Two joints in a robot vacuum's suction duct need the same seal, one on each side of a sloping wall. In both, flat parallel faces stand 1.4 mm apart round an opening 60 mm wide and 11.6 mm long, which must stay clear.

At the lower joint the duct's flange is 68 by 18.8 mm, and the joint stays closed for life. At the upper one the dust bin comes down onto the seal each time it is put back and must not be held up by it, so a few newtons are the limit. The wall there has a flat area of 90 by 28 mm. It slopes at 45°, and its opening and the bin's inlet are both cut upright, so across the gap the inlet lies 1.4 mm further up the slope than the wall's opening. Suction is about 1 kPa, with fine dust. At two in each robot, the need is 40,000 a year.

A soft polyurethane foam seals 1 kPa with very little force, and self-adhesive sheet can be cut on a steel-rule die and simply stuck on. I choose 2 mm sheet. In the 1.4 mm gap it is squeezed by 30 %, which leaves some reserve if the faces aren't quite parallel.

The hole is as wide as the duct's opening and 13 mm long, with 1 mm corners. The outside is 68 by 19 mm with 3 mm corners, so the ring is 4 mm wide at the ends and 3 mm along the sides, and matches the flange's size. Its area is about 505 mm². If the foam takes 5 kPa at this squeeze, it pushes on the bin with only 2.5 N. One shape serves both joints.

A hole only as long as the opening, 11.6 mm, doesn't keep the bin's inlet clear: with such a seal stuck squarely round the wall's opening, foam covers a strip 1.4 mm wide along the inlet's upper edge, 12 % of its length. So the hole is 1.4 mm longer than the opening, and the upper seal is stuck 0.7 mm further up the slope, where it clears both the wall's opening and the inlet. The lower seal is stuck squarely on the duct's flange.

The part in CadQuery (millimetres):

```python
"""Inlet gasket."""

from math import sqrt
import cadquery as cq

INLET_W = 60
INLET_L = 8.2
GASKET_T = 2
GASKET_GAP = 1.4

# Across the gap the bin's inlet lies as far up the 45 degree slope as the gap is wide, so the hole is longer by that
HOLE_L = INLET_L * sqrt(2) + GASKET_GAP

gasket = cq.Workplane("XY").rect(INLET_W + 8, 19).extrude(GASKET_T).edges("|Z").fillet(3)
hole = cq.Workplane("XY").rect(INLET_W, HOLE_L).extrude(GASKET_T).edges("|Z").fillet(1)

result = gasket.cut(hole)
```
